- Makes the turning field of a 370 W motor: three phases, four poles, 230 V a phase at 50 Hz, 1.1 A.
- Stator core: 70 mm long, bore 67. Its 24 slots run from 34.5 to 46.5 mm radius between parallel teeth 4.2 wide, with outer corners of 2.5.
- Each slot has a 0.2 mm liner, and a 0.5 mm wedge closes it toward the bore. Both stand 2.5 mm out of the core.
- At each end a paper tube, 83.5 / 84 mm in diameter, parts the phases from 5 to 21 mm beyond the core.
- The rotor, 66.4 mm across, is pushed through the bore.
- Earthed metal starts at 52 mm radius, and more than 30 mm beyond the core's ends.
- Must survive vibration and damp for the motor's life. 4,000 a year.

Twelve coils, four a phase, put one coil side in each of the 24 slots. Inside liner and wedge a slot offers about 66 mm². I choose 140 turns of 0.5 mm enamelled copper wire: 140 x 0.196 = 27.5 mm², a fill of 0.42, which can still be inserted without forcing. The current density is 1.1 / 0.196 = 5.6 A/mm².

Outside the core the end turns are pressed into a ring from 35.2 to 49 mm radius. The inside leaves 2 mm to the passing rotor, and the outside at least 3 mm to earthed metal. The ring starts 3 mm from the core, just past the liners' ends, so no wire bends over a steel edge. It is 17 mm long, with its end corners rounded by 6.

The paper tube splits each ring into an inner and an outer tier. Varnish then binds wire, liners, wedges and papers into one solid body.

CAD program (build123d, mm):

```python
"""Winding."""

from math import cos, pi, tan
from build123d import *

CORE_LONG = 70
SLOTS = 24
WINDING_R = 49
SLOT_START, SLOT_END, SLOT_ROUND, TOOTH = 34.5, 46.5, 2.5, 4.2
LINER = 0.2
WEDGE = 0.5
PHASE_PAPER = (83.5, 84, -21, 16)


def outline(points):
    """A face through the points; a third number rounds that corner."""
    with BuildSketch() as flat:
        with BuildLine():
            Polyline([p[:2] for p in points], close=True)
        make_face()
        for x, y, radius in (p for p in points if len(p) == 3):
            fillet(flat.vertices().sort_by_distance((x, y, 0))[0], radius)
    return flat.sketch


def revolved(points, on=Plane.XY):
    """The solid of a section (r, z), turned about the plane's normal."""
    with BuildPart() as solid:
        with BuildSketch(Plane(on.origin, on.x_dir, -on.y_dir)):
            add(outline(points))
        revolve(axis=Axis(on.origin, on.z_dir))
    return solid.part


def ring(inner, outer, z, high, on=Plane.XY):
    return revolved([(inner / 2, z), (outer / 2, z), (outer / 2, z + high), (inner / 2, z + high)], on)


def slot_section(start=SLOT_START, inset=0):
    """A slot between parallel teeth"""
    end, corner = SLOT_END - inset, SLOT_ROUND - inset
    near, far = (x * tan(pi / SLOTS) - (TOOTH / 2 + inset) / cos(pi / SLOTS) for x in (start, end))
    return outline([(start, -near), (end, -far, corner), (end, far, corner), (start, near)])


def make_phase_paper():
    """Between the two tiers of an end winding, where the phases cross"""
    return ring(*PHASE_PAPER)


with BuildPart() as winding:  # three phases, four poles
    with BuildSketch(Plane.XY.offset(-4)):
        add(PolarLocations(0, SLOTS) * slot_section(SLOT_START + WEDGE, LINER))
    extrude(amount=CORE_LONG / 2 + 4)
    add(revolved([(35.2, -3), (WINDING_R, -3), (WINDING_R, -20, 6), (35.2, -20, 6)]))
    add(make_phase_paper(), mode=Mode.SUBTRACT)
    mirror(about=Plane.XY.offset(CORE_LONG / 2))

result = winding.part
```
